Three wrist drives of a robot arm each need a first reduction gear.

- Mate: a 20-tooth, module 1, 20° pinion, 11 mm wide, on a motor shaft 25 mm away.
- Shaft: 9 mm with a 3 mm key, ending at the inner ring of a tapered roller bearing. That ring has a 15 mm bore and a 24 mm back face, which lies 4 mm beyond the end of the pinion's teeth. The bearing's outer ring stands still and is 35 mm across.
- An M8 lock nut presses this gear against the inner ring with 12 kN, to clamp the bearings.
- The gear turns in a 36 mm pocket, in oil, at up to 4,000 rpm.
- Peak torque 5 N m, reversing.
- 360 a year.

Centres of 25 mm at module 1 make 50 teeth in all, so this wheel has 30 and the ratio is 1.5:1. It is 32 mm over its tips and clears the 36 mm pocket by 2 mm.

The teeth are 11 mm wide like the mate's. At 5 N m they carry 330 N, about 90 MPa at the root. They are lightly loaded but reverse constantly, so they are hobbed in 16MnCr5 and case-hardened, and the bore is ground afterwards.

The wheel must press on the inner ring only, yet the pinion's teeth end 4 mm short of it. A boss 20 mm across and 3 mm long bridges most of that gap and leaves the teeth in mesh over 10 mm. Between its edge and the ring's 15 mm bore it has 137 mm² of contact, so the nut's 12 kN gives 87 MPa.

The model, in FreeCAD:

```python
"""Spur wheel. Its boss carries the lock nut's force on to the inner ring of the bearing on its own shaft. The nut's face is at z = 0, and the boss meets the ring at z = 14."""

import math
import FreeCAD as App
import Part
from FreeCAD import Vector

KEY_RISE = {3: 1.2}  # DIN 6885 keys stand so far above their shafts
SPUR_WHEEL_TEETH = 30  # module 1


def bore(shape, d, z0, z1, edge=0.5):
    """Cuts a through bore with a lead-in chamfer on each edge of the metal."""
    r = d / 2
    shape = shape.cut(Part.makeCylinder(r, z1 - z0, Vector(0, 0, z0)))
    shape = shape.cut(Part.makeCone(r + edge, r, edge, Vector(0, 0, z0)))
    return shape.cut(Part.makeCone(r, r + edge, edge, Vector(0, 0, z1 - edge)))


def keyway(shape, d, width, z0, z1):
    depth = d / 2 + KEY_RISE[width] + 0.2
    return shape.cut(Part.makeBox(depth, width, z1 - z0, Vector(0, -width / 2, z0)))


def backlash(module):
    """Taken off the thickness of each gear's teeth: 0.06 for this wheel."""
    return 0.06 * module


def involute(module, teeth):
    """The section of a 20 degree gear, with a tooth on +x."""
    pitch, pressure = module * teeth / 2, math.radians(20)
    base, root, tip = pitch * math.cos(pressure), pitch - 1.25 * module, pitch + module

    def unwound(r):
        a = math.acos(min(base / r, 1))
        return math.tan(a) - a

    def half(r):
        return (math.pi * module / 2 - backlash(module)) / (2 * pitch) + unwound(pitch) - unwound(r)

    def point(r, a):
        return Vector(r * math.cos(a), r * math.sin(a), 0)

    radii = [base + (tip - base) * f for f in (0, 0.4, 1)]
    step = 2 * math.pi / teeth
    edges = []
    for k in range(teeth):
        a = k * step
        rising = [point(r, a - half(r)) for r in radii]
        falling = [point(r, a + half(r)) for r in reversed(radii)]
        root_start, root_end = point(root, a + half(root)), point(root, a + step - half(root))
        edges += [
            Part.LineSegment(point(root, a - half(root)), rising[0]).toShape(),
            Part.Arc(*rising).toShape(),
            Part.Arc(rising[-1], point(tip, a), falling[0]).toShape(),
            Part.Arc(*falling).toShape(),
            Part.LineSegment(falling[-1], root_start).toShape(),
            Part.Arc(root_start, point(root, a + step / 2), root_end).toShape(),
        ]
    return Part.Face(Part.Wire(edges))


def keyed_gear(module, teeth, width, d, key_width, boss, boss_d):
    gear = involute(module, teeth).extrude(Vector(0, 0, width))
    gear = gear.fuse(Part.makeCylinder(boss_d / 2, boss, Vector(0, 0, width))).removeSplitter()
    gear = bore(gear, d, 0, width + boss, edge=0.4)
    return keyway(gear, d, key_width, 0, width + boss)


result = keyed_gear(1, SPUR_WHEEL_TEETH, 11, 9, 3, 3, 20)
Part.show(result)
```
